- Middle section of a steering servo's housing. X runs from its centre toward the lead, heights from the bottom; all axes at Y = 0.
- Covers: 27.3 × 12.3 mm outline, seams at heights 4.1 and 21.7. The upper one supports gears: locate it within 0.02 mm.
- Four 1.4 mm screws pass through on 24.2 × 9.2.
- Motor: 10 × 15, top at 16.7, X −7.5; nose 3.5.
- Gear pins: 1.2 mm, X −4.35, foot at 16.75; 1.5 mm, X 0.9, foot at 15.85. A 5 mm wheel turns above 18.1 on the first; others, up to 8.7, above 19.0.
- Output bearing: 8 × 3, X 7.5, height 15.8 to 18.8; 72 N.
- Sensor: 8 mm square, bush 4.5, face at 11.9, X 7.5.
- Board: 10 wide, X −2.2 to 12.4, top at 5.7; its +X corners are notched, radius 1.5, to clear the screws. The gate driver on top, in the middle of its −X end, needs room 4 wide and 2 high.
- Lead relief: neck 5.6 × 2.8, height 7.8, +X wall.
- Stops the output's lug, 2.1 wide, 4.95 from axis to tip and at heights 19.3 to 24.0, at ±100° from +X against 0.76 N·m.
- Dry, dusty; 6,000 a year; light and cheap.

Motor and sensor come from below and gears from above, so a 1.2 mm deck divides the part, and the mould cores it from both ends. PA6-GF30 is light and stiff enough; at 6,000 a year a mould pays. The tool parts at height 11.5, with 0.5° of draft both ways and walls of about 0.8 mm at the lower seam.

Moulding alone won't hold 0.02 mm. Two lips and a tongue, 2 mm high, locate the upper cover, and are milled in one set-up with the bearing's seat. That seat is 7.97 mm, for a press fit. The pin and nose seats are reamed.

The bearing's cup is tied to three walls. A spout below it centres the sensor, and four ribs key its body. These ribs and the motor's curved wall end at 5.7 as ledges for the board.

Beside the bearing's way, two blocks remain as stops. The lug bears on them with a lever of about 4.4 mm: 0.76 / 0.0044 = 173 N.

The model, in CadQuery:

```python
"""Middle case."""

import math
import cadquery as cq

LENGTH, THICK, CORNER_R, WALL = 27.3, 12.3, 0.9, 0.9  # at the widest, where the moulds part
DRAFT = 0.5
LOWER_SEAM_H, UPPER_SEAM_H = 4.1, 21.7
PARTING_H, SQUARE_R = 11.5, 0.2  # above its mould's parting, the middle case has square corners
SCREW_X, SCREW_Y = 24.2, 9.2
SCREW_WAY_D = 1.55
DECK_UNDER_H, DECK_H, DECK_STEP_X, ROOF_T = 16.7, 17.9, -1.4, 1
CHAMBER_FROM, CHAMBER_W, WELL_W, RIB_T, ROOM_R = -5.1, 10.3, 9, 1, 0.4
REGISTER_W, REGISTER_PLAY, LIP_HIGH = 10.4, 0.02, 2
TONGUE_X = -11.9
TONGUE_T = 1.5
TONGUE_W = 4.4
TONGUE_ROOM_W = 5
SEAT_PLAY = 0.1
GLUE_GAP = 0.2
LEAD_IN = 0.3
EDGE_BREAK = 0.2
STAGES = [(0.15, 10, 32, 0.7), (0.3, 7, 28, 0.8), (0.3, 9, 26, 1.2), (0.3, 9, 26, 2.4), (0.3, 12, 32, 4)]
WHEEL_GAP = 0.2
THRUST_LAND = 0.1
END_PLAY = 0.05
PIN_PRESS = 0.01
RING_PRESS = 0.03
CENTRES = [module * (pinion + wheel) / 2 for module, pinion, wheel, _ in STAGES]
WHEEL_H = [DECK_H + WHEEL_GAP * (k + 1) + sum(s[3] for s in STAGES[:k]) for k in range(len(STAGES))]
OUTPUT_X = 7.5
CENTRE_PIN_X = OUTPUT_X - CENTRES[4]
OUTER_PIN_X = CENTRE_PIN_X - CENTRES[3]
MOTOR_X = OUTER_PIN_X - CENTRES[0]
PIN_BOSS_D, REAMED_PLAY, POINT_ANGLE = 3.2, 0.01, 118  # the pins are pressed into the deck, and slide into the cover
CENTRE_PIN, OUTER_PIN = (1.5, 14, 15.85), (1.2, 10, DECK_UNDER_H + END_PLAY)  # diameter, length, height of the lower end
LOWER_BEARING = (3, 8, 3)
CUP_TOP_H = WHEEL_H[1] - WHEEL_GAP
LOWER_BEARING_H = CUP_TOP_H - LOWER_BEARING[2]
LUG_W = 2.1
STOP_ANGLE = 100
CUP_FROM, CUP_FLOOR_T, SPOUT_D = 2.5, 0.9, 6.4
CENTRE_SEAT = (CENTRE_PIN_X, CENTRE_PIN[0] - PIN_PRESS, WHEEL_H[1] - END_PLAY, WHEEL_H[1] - END_PLAY - CENTRE_PIN[2])
OUTER_SEAT = (OUTER_PIN_X, OUTER_PIN[0] - PIN_PRESS, WHEEL_H[0] - END_PLAY, WHEEL_H[0] - END_PLAY - DECK_UNDER_H)  # right through the deck
CENTRE_BOSS_H = 14.4
MOTOR_D = 10
MOTOR_NOSE_D = 3.5
BLADE_L = 1.2
COUPLER_WEB = 0.6
COUPLER_PLAY = 0.1
COUPLER_L = 2 * BLADE_L + COUPLER_WEB
BLADE_ROOT_H = LOWER_BEARING_H - THRUST_LAND
COUPLER_H = BLADE_ROOT_H - COUPLER_PLAY - COUPLER_L
POT_W = 8
POT_BUSH_D = 4.5
POT_SHAFT_OUT = 1.8
POT_H = COUPLER_H + BLADE_L - COUPLER_PLAY - POT_SHAFT_OUT
POT_RIB_PITCH = 5
BOARD_T = 0.8
BOARD_H = 4.9
BOARD_TOP_H = BOARD_H + BOARD_T
PARTITION_FROM = -5.5
DRIVER_ROOM_W, DRIVER_ROOM_HIGH, LEDGE_W = 4, 2, 1.2
LEAD_H = 7.8
NECK_W = 5.6
NECK_T = 2.8
NECK_SQUEEZE = 0.15  # from each side, a fifth of the rubber, so that the closed case grips the wires


def level(height, x=0):
    return cq.Workplane("XY", origin=(x, 0, height))


def rounded(length, width, r):
    return cq.Sketch().rect(length, width).vertices().fillet(r)


def cone(x, foot, foot_r, head_r, high):
    return cq.Solid.makeCone(foot_r, head_r, high, cq.Vector(x, 0, foot))


def pin_seat(d, depth, lead_in):
    """A hole along +Z, with a lead-in and a drill's point."""
    point_l = d / 2 / math.tan(math.radians(POINT_ANGLE / 2))
    return (
        cq.Workplane("XZ")
        .polyline([(0, 0), (d / 2 + lead_in, 0), (d / 2, lead_in), (d / 2, depth), (0, depth + point_l)])
        .close()
        .revolve(360, (0, 0), (0, 1))
    )


def lug_room(high):
    """What the output's lug sweeps from stop to stop, standing on the origin."""
    angle = math.radians(STOP_ANGLE)
    apex_x = -LUG_W / 2 / math.sin(angle)
    flank_x, flank_y = apex_x + THICK * math.cos(angle), THICK * math.sin(angle)
    stops = (
        cq.Workplane("XY")
        .polyline([(apex_x, 0), (flank_x, flank_y), (-THICK, 0), (flank_x, -flank_y)])
        .close()
        .extrude(high, taper=DRAFT)
    )
    room = cone(0, 0, CHAMBER_W / 2 - high * math.tan(math.radians(DRAFT)), CHAMBER_W / 2, high)
    return cq.Workplane(obj=room).cut(stops)


lip_h, lip_y, slope = UPPER_SEAM_H + LIP_HIGH, (REGISTER_W - REGISTER_PLAY) / 2, math.tan(math.radians(DRAFT))
cup_under_h, pocket_r = LOWER_BEARING_H - CUP_FLOOR_T, (LOWER_BEARING[1] - RING_PRESS) / 2

case = level(PARTING_H).placeSketch(rounded(LENGTH, THICK, CORNER_R)).extrude(LOWER_SEAM_H - PARTING_H, taper=DRAFT)
case = case.union(
    level(PARTING_H).placeSketch(rounded(LENGTH, THICK, SQUARE_R)).extrude(UPPER_SEAM_H - PARTING_H, taper=DRAFT)
)

# the lips and the tongue that locate the top cover, each with a lead-in
lips = (
    level(UPPER_SEAM_H, CHAMBER_FROM)
    .box(OUTPUT_X - LUG_W / 2 - CHAMBER_FROM, 2 * lip_y, LIP_HIGH, centered=(False, True, False))
    .edges("|X and >Z")
    .chamfer(LEAD_IN)
)
tongue = (
    level(UPPER_SEAM_H, TONGUE_X)
    .slot2D(TONGUE_W, TONGUE_T, 90)
    .extrude(LIP_HIGH)
    .faces(">Z")
    .edges()
    .chamfer(LEAD_IN)
)
case = case.union(lips).union(tongue)

# the well for the lower gears, deeper under the first
case = case.cut(
    level(lip_h, (CHAMBER_FROM + CENTRE_PIN_X) / 2)
    .slot2D(CENTRE_PIN_X - CHAMBER_FROM + WELL_W, WELL_W)
    .extrude(DECK_H - lip_h, taper=DRAFT)
)
case = case.union(
    level(DECK_H, DECK_STEP_X)
    .box(OUTPUT_X - DECK_STEP_X, CHAMBER_W, CUP_TOP_H - DECK_H, centered=(False, True, False))
)

# the way of the lower bearing, and the room for the output's lug: the two blocks that remain are its stops
way_r, high = pocket_r + SEAT_PLAY, lip_h - CUP_TOP_H
case = case.cut(cone(OUTPUT_X, CUP_TOP_H, way_r, way_r + high * slope, high))
case = case.cut(lug_room(high).translate((OUTPUT_X, 0, CUP_TOP_H)))

# the room under the deck, and a pocket that cores out the end block
case = case.cut(
    level(LOWER_SEAM_H)
    .placeSketch(rounded(LENGTH - 2 * WALL, THICK - 2 * WALL, ROOM_R))
    .extrude(DECK_UNDER_H - LOWER_SEAM_H, taper=DRAFT)
)
case = case.cut(
    level(DECK_UNDER_H, TONGUE_X + ROOM_R)
    .slot2D(TONGUE_ROOM_W, TONGUE_T, 90)
    .extrude(UPPER_SEAM_H - ROOF_T - DECK_UNDER_H, taper=DRAFT)
)

# the lower bearing's cup is tied to three walls; under it a spout carries the sensor, and beside it a boss the centre pin
case = case.union(
    level(cup_under_h, CUP_FROM)
    .box((LENGTH - WALL) / 2 - CUP_FROM, THICK - WALL, DECK_UNDER_H - cup_under_h, centered=(False, True, False))
)
for x, boss_d, foot in ((OUTPUT_X, SPOUT_D, POT_H), (CENTRE_PIN_X, PIN_BOSS_D + 2 * ROOM_R, CENTRE_BOSS_H)):
    case = case.union(level(DECK_UNDER_H, x).circle(boss_d / 2).extrude(foot - DECK_UNDER_H, taper=DRAFT))
case = case.cut(level(LOWER_BEARING_H, OUTPUT_X).circle(pocket_r).extrude(LOWER_BEARING[2]))
case = case.cut(cone(OUTPUT_X, CUP_TOP_H - 2 * LEAD_IN, pocket_r, pocket_r + SEAT_PLAY, 2 * LEAD_IN))
case = case.cut(
    level(POT_H, OUTPUT_X).circle((POT_BUSH_D + SEAT_PLAY) / 2).extrude(LOWER_BEARING_H - POT_H, taper=DRAFT)
)

# pin seats, each in a thrust land
for x, seat_d, mouth, depth in (CENTRE_SEAT, OUTER_SEAT):
    case = case.union(level(mouth - WHEEL_GAP, x).circle(PIN_BOSS_D / 2 - ROOM_R).extrude(WHEEL_GAP))
    seat = pin_seat(seat_d, depth, THRUST_LAND).rotate((0, 0, 0), (1, 0, 0), 180)
    case = case.cut(seat.translate((x, 0, mouth)))

# a way for a screw in each corner
lower_l, upper_l = DECK_UNDER_H - LOWER_SEAM_H, UPPER_SEAM_H - DECK_UNDER_H
for way in (
    cone(0, LOWER_SEAM_H, SCREW_WAY_D / 2 + lower_l * slope, SCREW_WAY_D / 2, lower_l),
    cone(0, DECK_UNDER_H, SCREW_WAY_D / 2, SCREW_WAY_D / 2 + upper_l * slope, upper_l),
):
    for x in (-SCREW_X / 2, SCREW_X / 2):
        for y in (-SCREW_Y / 2, SCREW_Y / 2):
            case = case.cut(way.translate(cq.Vector(x, y, 0)))

# a curved wall closes the motor's pocket; it and four ribs, which key the sensor, end as the board's ledges
wall_r, wall_l = (MOTOR_D + GLUE_GAP) / 2, DECK_UNDER_H - BOARD_TOP_H
curved_wall = (
    level(DECK_UNDER_H, MOTOR_X)
    .circle(wall_r + RIB_T)
    .extrude(-wall_l, taper=DRAFT)
    .cut(cone(MOTOR_X, BOARD_TOP_H, wall_r + wall_l * slope, wall_r, wall_l))
    .intersect(
        level(DECK_UNDER_H, PARTITION_FROM + THICK / 2).rect(THICK, 2 * THICK).extrude(-wall_l, taper=DRAFT)
    )
)
ledges = (
    level(DECK_UNDER_H, MOTOR_X + (MOTOR_D + GLUE_GAP + RIB_T) / 2)
    .pushPoints([(0, -(DRIVER_ROOM_W + WALL) / 2), (0, (DRIVER_ROOM_W + WALL) / 2)])
    .rect(RIB_T, LEDGE_W)
    .extrude(-wall_l, taper=DRAFT)
)
ribs = (
    level(cup_under_h, OUTPUT_X)
    .rarray(POT_RIB_PITCH, (POT_W + GLUE_GAP + THICK - WALL) / 2, 2, 2)
    .rect(WALL, (THICK - WALL - POT_W - GLUE_GAP) / 2)
    .extrude(BOARD_TOP_H - cup_under_h, taper=DRAFT)
)
case = case.union(curved_wall).union(ledges).union(ribs)

# a notch between the curved wall's two ledges clears the gate driver, wherever the board lies in its play
case = case.cut(
    level(BOARD_TOP_H, MOTOR_X + MOTOR_D / 2).rect(3 * RIB_T, DRIVER_ROOM_W).extrude(DRIVER_ROOM_HIGH, taper=DRAFT)
)

# seat for the motor's nose, and lead-ins for it and the sensor's bush
case = case.cut(
    level(DECK_UNDER_H, MOTOR_X).circle((MOTOR_NOSE_D + REAMED_PLAY) / 2).extrude(DECK_H - DECK_UNDER_H)
)
for x, seat_d, mouth in ((MOTOR_X, MOTOR_NOSE_D + REAMED_PLAY, DECK_UNDER_H), (OUTPUT_X, POT_BUSH_D + SEAT_PLAY, POT_H)):
    case = case.cut(cone(x, mouth, seat_d / 2 + EDGE_BREAK, seat_d / 2 - REAMED_PLAY, EDGE_BREAK))

# notch for the strain relief
case = case.cut(
    level(LOWER_SEAM_H, LENGTH / 2)
    .rect(3 * WALL, NECK_W + SEAT_PLAY)
    .extrude(LEAD_H + NECK_T / 2 - NECK_SQUEEZE - LOWER_SEAM_H, taper=DRAFT)
)

result = case
```
